- Y block of a needle positioner: guides the Z carriage in front and holds the Z drive. Datum: lower deck, under its centre; X forward.
- Lower rail: 25.4 x 8, along Y. This block's 2 mm rods: X ±15.5, Z 2.85 and 5.65; the rear pair on a 1.5 mm gib, adjusted from behind.
- In its roof: nut shank 6 mm at X -4.5, Y -7.45; spring post 2.5 mm at X 5, Y 14.45; stop pin 3 mm at X -4.5, Y 9.1 ±6.35, tip at Z 10.6.
- On each Y end: a 0.5 mm end plate that closes the ball tracks, on two M2.5 screws at X ±15.5, Z 11.
- Front rods: 2 x 41 mm, upright from Z 0.7, X 25.1 and 27.9, Y ±8.7.
- Z drive: barrel 16 x 18 under a 20 mm flange, entering at X -2.1, Z 32.8, forward and down at 45°. Its plunger, 9 mm, stops 27.5 deep.
- Carriage's finger: 5 mm, Z 15.3 ±3.2, back to X 8.7; a 6.5 mm spring below it at X 24.7.
- 50 N down, 62 mm ahead of the front.
- At most 130 g; 500 yearly.

One block holds both tracks and the slanted bore, so no joint can shift between them. Aluminium 6061-T6 keeps it near 115 g; steel would be about 330 g.

The channel below runs right through along Y, and the front rail's grooves are open at both ends, so a cutter reaches each from outside. The gib's three M2 screws pass through the 3.9 mm rear wall.

The back slopes at 45°, square to the drive, so the flange seats flat. The bore is 16 mm for 19 mm, then 9.5 mm down to 27.5 mm, where its floor stops the plunger. About 1.5 mm of metal remains between that bore and the channel's roof. M5 threads from both sides lock the barrel.

A window 12 mm high and 5.5 mm wide lets the finger through. It allows 0.3 mm beyond the 6.35 mm stroke at each end, so the drive reaches its own stop first. The spring goes in from below, through a 7.25 mm bore closed by an M8 x 0.75 plug.

CAD program (build123d, mm):

```python
"""Body. The Y carriage, with the Z rail on its front and the Z drive in its slope. Origin on the Y deck."""

import math
from build123d import *

DOWN = (Align.CENTER, Align.CENTER, Align.MAX)
AHEAD = (Align.MIN, Align.CENTER, Align.MIN)
ON_LINE = (Align.CENTER, Align.MIN)
FLIP = (180, 0, 0)
LEAD_D, LEAD = 4.76, IN / 100  # drive screws, 3/16-100 UNS
PITCH = {2: 0.4, 2.5: 0.45, 3: 0.5, 4: 0.7, 5: 0.8, 6: 0.75, 8: 0.75, LEAD_D: LEAD}
TAP_DRILL = {2: 1.6, 2.5: 2.05, 3: 2.5, 4: 3.3, 5: 4.2, 6: 5.25, 8: 7.25, LEAD_D: 4.5}
END_THREAD = 2.5
GIB_THREAD = 2
LOCK_THREAD = 5
DRILL_POINT = 140
EDGE = 0.2  # broken edges
BASE_W = 2 * IN
RAIL_H = 8
ROOF_H = 8.5
TRACK_H = ROOF_H / 2
DECK_GAP = 0.4
ROD_D, ROD_SPACING = 2, 2.8
GROOVE_W, GROOVE_DEPTH = ROD_D + ROD_SPACING, 1.8
RACE_AT = 0.7  # the balls run on a ground flat, that far from the rod's axis
BALL_D = IN / 8
GIB_ROOM = 0.3
GIB_T = {"X": 2.5, "Y": 1.5, "Z": 1.5}
GIB_SIDE = {"X": -1, "Y": 1, "Z": -1}
RAIL_ROD, ROD_PLAY, RUN_OUT_R = 41, 0.5, 5
END_PLATE_T = 0.5
END_TAP_L = 5.5
TRAVEL = IN / 2
RAIL_W = 1 * IN
PLATE_L = 2.25 * IN
SADDLE_END_SCREW_Y, SADDLE_END_SCREW_H = 22, 7.5
SADDLE_GIB_SCREWS = 3
SADDLE_GIB_PITCH = 18.5
SCREW_SIDE = 4.5
POST_AT = 34  # from the carriage's end plate
NUT_D = 8.5
NUT_SHANK_D = 6
NUT_FLAT = 1
OVERRUN = 0.3  # each drive ends on its own nut or plunger, that far before the carriage meets its stop
STOP_AT = 35
STOP_D = 3
STOP_SLOT_W = 4
STOP_SLOT_DEPTH = 3
SPRING_SIDE = -5
POST_SHANK_D = 2.5
SEAT_DEPTH = 4
THRUST_AT = TRAVEL / 2  # the bracket's inner face
COLLAR_H = 1.5
THRUST_T = 1
BODY_L, BODY_W, BODY_H, BODY_TOP_L = 1.75 * IN, 1.5 * IN, 13 / 8 * IN, 15.5
SLOPE = 45
BODY_END_SCREW_X, BODY_END_SCREW_H = 15.5, 11
BODY_GIB_SCREWS = 3
BODY_GIB_PITCH = 13
Z_TRAVEL = IN / 4
Z_RAIL_W = 0.75 * IN
CARRIAGE_L = BODY_W
CARRIAGE_END_SCREW_Y, CARRIAGE_END_SCREW_H = IN / 2, 12
CARRIAGE_GIB_SCREWS, CARRIAGE_GIB_PITCH = 2, 19
Z_SPRING_H, Z_SPRING_BORE_L = 2.5, 18.5  # the spring stands under the pad, in a bore from the rail's lower end
PLUG_THREAD = 8
PLUG_TAP_L = 4.5
Z_AXIS_AT = 12.5  # down the slope from its upper edge
Z_BOSS_H = 7.5
Z_WALL = 3.5  # holds the bush
BARREL_D = 16
BARREL_SEAT_L = 19
LOCK_AT = 6.5
PLUNGER_L = 14
PLUNGER_ROOM_D = 9.5
NOSE_L = 6
ROLLER_D = 6
ROLLER_AT, ROLLER_OFFSET = 17.5, 0.7  # from the plunger's rear face, and above its axis
PAD_D = 5
PAD_FLAT = 0.5
PAD_L = 22
PAD_WINDOW_W = 5.5
CONTACT = math.asin(ROD_SPACING / (BALL_D + 2 * RACE_AT))  # the slant at which a ball meets its rods
TRACK_GAP = (BALL_D + 2 * RACE_AT) * math.cos(CONTACT) + ROD_D - 2 * GROOVE_DEPTH  # between rail and carriage
SADDLE_L = PLATE_L - TRAVEL - 2 * END_PLATE_T
WIDTH = {"X": RAIL_W, "Y": RAIL_W, "Z": Z_RAIL_W}  # of the rails
LENGTH = {"X": SADDLE_L, "Y": BODY_W, "Z": CARRIAGE_L}  # of the carriages
GIB_BACK = {a: WIDTH[a] / 2 + TRACK_GAP + GROOVE_DEPTH + GIB_T[a] for a in "XYZ"}  # where the set screws meet the gib
GIB_WALL = {a: outside / 2 - GIB_BACK[a] for a, outside in zip("XYZ", (BASE_W, BODY_L, BODY_W))}
GIB_ROW = {"X": (SADDLE_GIB_SCREWS, SADDLE_GIB_PITCH), "Y": (BODY_GIB_SCREWS, BODY_GIB_PITCH), "Z": (CARRIAGE_GIB_SCREWS, CARRIAGE_GIB_PITCH)}
END_SCREW_AT = {"X": (SADDLE_END_SCREW_Y, SADDLE_END_SCREW_H), "Y": (BODY_END_SCREW_X, BODY_END_SCREW_H), "Z": (CARRIAGE_END_SCREW_Y, CARRIAGE_END_SCREW_H)}
NUT_AT = THRUST_AT + THRUST_T + COLLAR_H + NUT_D / 2 - NUT_FLAT  # from the end plate; at the knob end its flat meets the collar
BODY_TOP = DECK_GAP + BODY_H
COS, SIN = math.cos(math.radians(SLOPE)), math.sin(math.radians(SLOPE))
SLOPE_FOOT = BODY_TOP - (BODY_L - BODY_TOP_L) * SIN / COS
PLUNGER_TRAVEL = Z_TRAVEL / COS
PLUNGER_AT = Z_WALL + THRUST_T + COLLAR_H - Z_BOSS_H + PLUNGER_TRAVEL / 2  # at the top it meets the collar
PLUNGER_ROOM_L = PLUNGER_AT + PLUNGER_TRAVEL / 2 + PLUNGER_L + NOSE_L  # at the bottom the ends of its fork meet this floor
PAD_AT = (Z_AXIS_AT - ROLLER_OFFSET) * SIN + (PLUNGER_AT + ROLLER_AT) * COS + ROLLER_D / 2 + PAD_FLAT  # below the body's top
STOP_SLOT_L, PAD_WINDOW_L = TRAVEL + 2 * OVERRUN + STOP_D, Z_TRAVEL + 2 * OVERRUN + PAD_D
STOP_SLOT_X = {a: STOP_AT - TRAVEL / 2 - END_PLATE_T - LENGTH[a] / 2 for a in "XY"}  # from the carriage's middle
Y_CHANNEL = Plane((0, 0, 0), x_dir=(0, 1, 0), z_dir=(0, 0, 1))
Z_RAIL = Plane((BODY_L / 2, 0, BODY_TOP), x_dir=(0, 0, -1), z_dir=(1, 0, 0))
SLOPE_FACE = Plane((BODY_L / 2 - BODY_TOP_L - Z_AXIS_AT * COS, 0, BODY_TOP - Z_AXIS_AT * SIN), x_dir=(-COS, 0, -SIN), z_dir=(-SIN, 0, COS))
PLUG_FACE = Plane((BODY_L / 2 + Z_SPRING_H, 0, DECK_GAP), x_dir=(1, 0, 0), z_dir=(0, 0, -1))


def drilled(d, depth):
    """A blind hole with its drill point, down from the origin."""
    with BuildPart() as hole:
        Cylinder(d / 2, depth, align=DOWN)
        with Locations((0, 0, -depth)):
            Cone(0, d / 2, d / 2 / math.tan(math.radians(DRILL_POINT / 2)), align=DOWN)
    return hole.part


def tap_drill_depth(d, depth):
    return depth + 2 * PITCH[d]


def tapped(d, depth):
    """A blind thread and its tap drill's hole, down from the origin."""
    with BuildPart() as hole:
        Cylinder(d / 2, depth, align=DOWN)
        add(drilled(TAP_DRILL[d], tap_drill_depth(d, depth)))
    return hole.part


def seat(d, depth):
    """A flat-bottomed bore with a lead-in, down from the origin."""
    with BuildPart() as hole:
        Cylinder(d / 2, depth, align=DOWN)
        Cone(d / 2, d / 2 + EDGE, EDGE, align=DOWN)
    return hole.part


def rail(width, start, end, rod_length):
    """The inner bar of a slide. Each flank has a groove for two rods."""
    with BuildPart() as bar:
        with Locations((start, 0)):
            Box(end - start, width, RAIL_H, align=AHEAD)
        with BuildSketch(Plane.XY.offset(TRACK_H)):
            with Locations((start + (rod_length + ROD_PLAY) / 2, 0)), GridLocations(0, width + 2 * (RUN_OUT_R - GROOVE_DEPTH), 1, 2):
                SlotCenterToCenter(rod_length + ROD_PLAY, 2 * RUN_OUT_R)
        extrude(amount=GROOVE_W / 2, both=True, mode=Mode.SUBTRACT)
    return bar.part


def channel(axis):
    """The room in a carriage for its rail; the groove on the gib's side is deeper"""
    width, gib = WIDTH[axis] + 2 * TRACK_GAP, GIB_T[axis] + GIB_ROOM
    with BuildPart() as room:
        with BuildSketch(Plane.YZ):
            Rectangle(width, ROOF_H, align=ON_LINE)
            with Locations((GIB_SIDE[axis] * gib / 2, TRACK_H)):
                Rectangle(width + 2 * GROOVE_DEPTH + gib, GROOVE_W)
        extrude(amount=LENGTH[axis] / 2, both=True)
    return room.part


def roof_seat_places(axis):
    """x, y and diameter of the seats for nut and spring post in the X and Y carriages."""
    start = -LENGTH[axis] / 2 - END_PLATE_T
    return [(start + NUT_AT, SCREW_SIDE, NUT_SHANK_D), (start + POST_AT, SPRING_SIDE, POST_SHANK_D)]


def roof_pockets(axis):
    """Those seats in the roof of the channel, and the slot whose ends stop the carriage"""
    with BuildPart() as cuts:
        for x, y, d in roof_seat_places(axis):
            with Locations((x, y, ROOF_H)):
                add(seat(d, SEAT_DEPTH), rotation=FLIP)
        with BuildSketch(Plane.XY.offset(ROOF_H)), Locations((STOP_SLOT_X[axis], SCREW_SIDE)):
            SlotOverall(STOP_SLOT_L, STOP_SLOT_W)
        extrude(amount=STOP_SLOT_DEPTH)
    return cuts.part


def end_screw_places(axis, beyond=0):
    """Two places on each end of a carriage, or that far beyond it, z outward."""
    side, height = END_SCREW_AT[axis]
    return [Location((end * (LENGTH[axis] / 2 + beyond), y, height), (0, end * 90, 0)) for end in (-1, 1) for y in (-side, side)]


def gib_screw_places(axis, behind):
    """A row of places that far behind a carriage's gib, z outward."""
    (count, pitch), side = GIB_ROW[axis], GIB_SIDE[axis]
    return [Location(((i - (count - 1) / 2) * pitch, side * (GIB_BACK[axis] + behind), TRACK_H), (-side * 90, 0, 0)) for i in range(count)]


def lock_places(radius, depth=LOCK_AT):
    """A place that far to each side of the Z screw, z outward."""
    return [Location((0, side * radius, -depth), (-side * 90, 0, 0)) for side in (1, -1)]


def carriage_holes(axis, gib_thread):
    """The threads for a carriage's end plates and gib screws."""
    with BuildPart() as holes:
        with Locations(end_screw_places(axis)):
            add(tapped(END_THREAD, END_TAP_L))
        with Locations(gib_screw_places(axis, GIB_WALL[axis])):
            Cylinder(gib_thread / 2, GIB_WALL[axis], align=DOWN)
    return holes.part


front, rear = BODY_L / 2, -BODY_L / 2
with BuildPart() as body:
    with BuildSketch(Plane.XZ):
        Polygon((rear, DECK_GAP), (front, DECK_GAP), (front, BODY_TOP), (front - BODY_TOP_L, BODY_TOP), (rear, SLOPE_FOOT), align=None)
    extrude(amount=BODY_W / 2, both=True)
    chamfer(body.edges().filter_by(Plane.XZ).filter_by_position(Axis.Z, BODY_TOP / 2 + DECK_GAP, BODY_TOP), EDGE)  # along slope and top
    with Locations(Y_CHANNEL):
        add(channel("Y"), mode=Mode.SUBTRACT)
        add(roof_pockets("Y"), mode=Mode.SUBTRACT)
        add(carriage_holes("Y", GIB_THREAD), mode=Mode.SUBTRACT)
    with Locations(Z_RAIL):
        add(rail(Z_RAIL_W, 0, BODY_H, RAIL_ROD))
    with Locations(PLUG_FACE):  # bore for the Z spring, M8 x 0.75 for its plug
        add(drilled(TAP_DRILL[PLUG_THREAD], Z_SPRING_BORE_L), mode=Mode.SUBTRACT)
        Cylinder(PLUG_THREAD / 2, PLUG_TAP_L, align=DOWN, mode=Mode.SUBTRACT)
    with BuildSketch(Z_RAIL.offset(RAIL_H)), Locations((PAD_AT, 0)):  # window whose ends stop the pad
        SlotOverall(PAD_WINDOW_L, PAD_WINDOW_W)
    extrude(amount=-PAD_L, mode=Mode.SUBTRACT)
    with Locations(SLOPE_FACE):
        add(seat(BARREL_D, BARREL_SEAT_L), mode=Mode.SUBTRACT)
        Cylinder(PLUNGER_ROOM_D / 2, PLUNGER_ROOM_L, align=DOWN, mode=Mode.SUBTRACT)
        with Locations(lock_places(BODY_W / 2)):  # M5 from both sides locks the barrel
            CounterSinkHole(LOCK_THREAD / 2, LOCK_THREAD / 2 + EDGE, BODY_W / 2, counter_sink_angle=90)

result = body.part
```
